- Job: a sliding pin that rises 3 mm and stops a spinning three-armed brake star.
- Datum: housing deck, with the pin down; Z up along the pin's axis.
- Housing: a 6 mm bore guides the pin. Its full diameter runs from −1 to −17.5; a 4 mm spring pocket lies below.
- Spring, 3.6 mm across, presses up on the pin's end at −16 with about 1 N.
- Star: 1.5 mm thick, from 3.5 to 5; its tips pass 1.9 mm from the pin's axis. They must run free with the pin down and be caught with it up.
- A solenoid's plunger, 5 mm across, pushes down on the pin at 14.
- Blow from the star: estimated at up to 1.8 kN, sideways.
- Lightly greased; 1 N of friction would be too much for the spring.
- Quantity: 6,000 a year.

The star must pass the pin in one position and hit it in the other, so the pin has a thin stem above a wide collar. The stem, 3 mm across, clears the tips by 0.4 mm. The collar, 9 mm across and 3 mm high, ends 0.5 mm below the star when down; raised, it spans 3 to 6 and covers the star's full thickness, overlapping the tips by 2.6 mm.

The guide is 5.95 mm across and 16 mm long, and about 12 mm stays in the bore with the pin up. The blow acts 5.25 mm above the bore's full diameter: 1,800 × 5.25 / (π × 5.95³ / 32) = 460 MPa. That asks for a strong core, and the repeated blows for a hard skin. I turn the pin from 16MnCr5, case harden it and grind the guide so that it slides under a weak spring.

CAD program (build123d, mm):

```python
"""Large brake pin."""

import math
from types import SimpleNamespace
from build123d import *

LEAD_IN, EDGE = 0.5, 0.3
O_RING = SimpleNamespace(cord=1, groove=0.75, corner=1.4)  # squeezed by 25 % in a groove and by 18 % in a chamfered corner
SPIGOT = 5
SLIDE_LAP = 3
SLIDE_INSET = 1.6
TUBE_WALL = 1
TUBE_FOOT = 1
BOARD_POST = 20
BOARD = 1.6
STAR = 1.5
WASHER = 1
WAVE_LIFT = 0.6
MOUTH_LIP = 0.2
PIN = SimpleNamespace(collar_height=3, stem=3, top=14, stroke=3, spare=0.5)
SPRING = SimpleNamespace(wire=0.25, outer=3.6, coils=8, free=15, fitted=7, pocket=4)  # 0.66 N with the pin up, 1.06 N with it down
HUB = SimpleNamespace(wall=1.8, lift=0.5, bearing=4, roof=5, height=6.5, angles=(90, 270))
GUARD = SimpleNamespace(wall=1.8, air=1, height=18.5, boss=6.5, ties=6)


class Module(SimpleNamespace):
    """A joint module. Its origin is where the joint axis crosses the side port's; +Z points to the lid and +X out of the port."""

    def __init__(j, **sizes):
        super().__init__(**sizes)
        j.rim_top = j.rim - j.out
        j.rim_r = j.r - 0.3
        j.end = j.rim_top + j.gap
        j.slide_r = j.r - SLIDE_INSET
        j.skirt_r, j.skirt_top = j.slide_r + 0.05, j.end + j.gap + SLIDE_LAP + 0.5
        j.gear_face = j.hub - j.out
        j.gear_top = j.gear_face + j.gear_length
        j.gear_room_r = j.gear_r + 0.25
        j.brim_r = j.gear_circle - j.screw
        j.cam_top = j.gear_face + j.spline_length - 0.5
        j.shoulder = j.gear_top + j.plate
        j.front_bearing = j.gear_face - 0.5 - j.bearing_width
        j.rear_bearing = j.shoulder - 1.5 - j.bearing_width
        j.stack_bottom = j.shoulder + 1 + j.winding
        j.stack_top = j.stack_bottom + j.stack
        j.lip_r = j.stator_r - 1.2
        j.room_r = j.r - j.wall
        j.star = j.deck + 3.5
        j.springs = j.star - WASHER - WAVE_LIFT - 2 * j.wave
        j.brake, j.circlip = j.springs - WASHER, j.star + STAR + WASHER
        j.washers = (j.brake, j.star - WASHER, j.star + STAR)
        j.disc, j.shaft_top = j.deck + 10, j.deck + 14
        j.disc_seat, j.disc_hub, j.key_floor = j.brake_r - 0.5, j.brake_r + 2.5, j.brake_r - j.key_depth
        j.board, j.board_r = j.deck + BOARD_POST, j.room_r - 0.6
        j.post_top = j.board + BOARD + j.lid_post
        j.board_top, j.tube_bearing = j.board + BOARD, j.board + BOARD + HUB.lift
        j.tube_bottom, j.tube_top = -j.out - SPIGOT - TUBE_FOOT, j.tube_bearing + HUB.bearing
        j.wire_r, j.foot_r, j.ring_seat = j.neck_r - TUBE_WALL, j.tube_r + 0.5, j.shaft_top + 1
        j.mouth_r, j.hub_circle = j.wire_r - MOUTH_LIP, j.ring_r + 3
        j.brim_register, j.spline_register = j.brim_r + 0.8, j.pitch_r + 1.8
        j.star_r, j.pin_collar, j.pin_bore = j.pin_circle - PIN.stem / 2 - 0.4, j.pin + 3, j.pin_guide + SPRING.fitted
        j.guard_r = j.star_r + GUARD.air + GUARD.wall / 2
        j.tie_angle = math.degrees(GUARD.ties / j.guard_r)
        j.lid_plane = Plane((0, 0, j.seam), x_dir=Vector(1, 0, 0).rotate(Axis.Y, -j.slope), z_dir=Vector(0, 0, 1).rotate(Axis.Y, -j.slope))
        j.port_face = Location(Plane((j.port, 0, 0), x_dir=(0, 0, 1), z_dir=(1, 0, 0)))
        j.gear_angles = [(k + 0.5) * 360 / j.gear_screws for k in range(j.gear_screws)]
        j.pin_place = Rot(0, 0, j.pin_angle) * Pos(j.pin_circle, 0, 0)
        j.disc_reader, j.ring_reader = Pos(j.disc_r - 3, 0, 0), Rot(0, 0, 180) * Pos(j.ring_r - 2, 0, 0)


LARGE = Module(
    name="Large", r=59, port_r=58, out=67, port=68.85, rim=3, gap=4.5, seam=42, slope=18, top=68.5, lid_edge=7, lid_tab=(24, 44), tab_turn=0,
    post_circle=50.5, post_angles=(45, 135, 225, 315), rated=108, peak=150,
    wall=3.5, hub=7, spigot_r=47, port_mouth=O_RING.corner, screw=4, seam_circle=52, seam_angles=(30, 60, 90, 120, 150, 210, 240, 270, 300, 330),
    seam_screw=12, seam_thread=9.7, washer=0.5, keyhole=8.6, twist=11, counterbore=7.6, flange_screw=25,
    gear_size=25, gear_r=55, gear_length=34, ring_length=21, brim=3.5, spline_r=42.5, spline_length=12, pitch_r=32,
    gear_circle=51, spline_circle=38.5, gear_screws=12, gear_screw=35, gear_thread=8, plate=4,
    bearing="6807", journal_r=17.5, bearing_r=23.5, bearing_width=7, preload=0.45, bore_r=12.5, brake_r=15,
    tube_r=11, neck_r=10, hub_bearing="6704", hub_r=13.5, hub_press=0.04, tie=18, guard_angle=34, pin=6, pin_guide=16,
    stator_r=42.5, rotor_r=25.5, stack=16, winding=5, deck=8, way=44, lid_post=30,
    pockets=((57, 123), (165, 213), (237, 303)), pocket_depth=16,
    pin_circle=48, pin_angle=153, washer_r=21, wave=0.7, key=5, key_depth=1.5, groove=(0.7, 1.6), clip=1.5, disc_r=27, ring_r=18,
    star_ring=21.5, star_root=22, star_blend=20, star_window=((25, 2.5), (30, 1.5)),
    bundle=4.8, plugs={"J1": (24, 24), "J2": (-26, -5), "J3": (33, 11), "J4": (-14, 22), "J5": (17, -39.4), "J6": (-19, 41), "J7": (-26, 9)})
ROUND = "round"


def chamfered(corners):
    """The outline through corners (r, z); a third number is that corner's chamfer."""
    points = []
    for before, corner, after in zip(corners[-1:] + corners[:-1], corners, corners[1:] + corners[:1]):
        here = Vector(corner[:2])
        ends = [here + (Vector(other[:2]) - here).normalized() * corner[2] for other in (before, after)] if len(corner) > 2 else [here]
        points += [(p.X, p.Y) for p in ends]
    return points


def section(corners):
    """The half section of a round piece. A square corner marked ROUND has a radius in place of its chamfer."""
    with BuildSketch(Plane.XZ) as half:
        with BuildLine():
            Polyline(chamfered([corner[:2] if ROUND in corner else corner for corner in corners]), close=True)
        make_face()
        for r, z, radius, _ in (corner for corner in corners if ROUND in corner):
            fillet(half.vertices().sort_by_distance((r, z))[0], radius)
    return half.sketch


def brake_pin_profile(j):
    """The housing alone guides it; the solenoid's plunger only bears on its end."""
    guide, collar = j.pin / 2 - 0.025, j.pin_collar / 2
    return [(0, -j.pin_guide), (guide, -j.pin_guide, LEAD_IN), (guide, 0, EDGE), (collar, 0), (collar, PIN.collar_height, EDGE),
            (PIN.stem / 2, PIN.collar_height, EDGE), (PIN.stem / 2, PIN.top, LEAD_IN), (0, PIN.top)]


corners = brake_pin_profile(LARGE)

with BuildPart() as piece:
    revolve(section(corners), Axis.Z)

result = piece.part
```
